A robot's cover is built from flat ABS sheets, 3 mm thick. Where the top meets the sloping front, only the sheets' narrow edges touch. Design a hidden backing piece for that seam.

- The front sheet slopes down at 45 degrees, so the inner faces meet at 135 degrees.
- One piece goes on each side of the centreline.
- An opening in the top sheet comes within 22 mm of the seam, out to 42 mm from the centreline.
- A frame rail stands 280 mm from the centreline.
- Luggage knocks the cover, and the seam must not open.
- Nothing may show outside.

Four pieces a year.

Knocks would peel a joint that is only 3 mm wide, so the piece has to give the adhesive some area. It is a vee strip with a leg behind each sheet. Each leg is 22 wide and 160 long, which makes 3,520 mm² of bond per sheet.

The legs meet at 135 degrees, so both lie flat and the strip also sets the slope while the adhesive cures. They are 3 thick, like the sheets, so the backing is about as stiff as what it joins.

At 160 long the strip fits in the 238 between opening and rail, with room at both ends. A single strip across the middle would run up to the opening.

It is printed in PA12 powder: four pieces a year justify no extrusion die. The section is symmetric and plain along its length, so left and right are the same piece.

The model, in FreeCAD:

```python
"""Brow cleat: a vee strip behind the seam between the top and the sloping front.

The origin lies on the ridge at mid-length, z runs along the seam and x points out of the cover.
On the cover, the middle of each strip stands 140 from the centreline."""

import math

import FreeCAD as App
import Part
from FreeCAD import Vector

UP = Vector(0, 0, 1)
WALL = 3  # thickness of the legs
CLEAT_LEG, CLEAT_LENGTH = 22, 160
BROW_OUT = Vector(0, -1, 1).normalize()  # the brow slopes 45 degrees

half = UP.getAngle(BROW_OUT) / 2
x, y, inner = -CLEAT_LEG * math.sin(half), CLEAT_LEG * math.cos(half), WALL / math.cos(half)
points = [(0, 0), (x, y), (x - inner, y), (-inner, 0), (x - inner, -y), (x, -y)]
profile = Part.makePolygon([Vector(px, py, -CLEAT_LENGTH / 2) for px, py in points + points[:1]])
strip = Part.Face(profile).extrude(Vector(0, 0, CLEAT_LENGTH))

result = strip
Part.show(result)
```
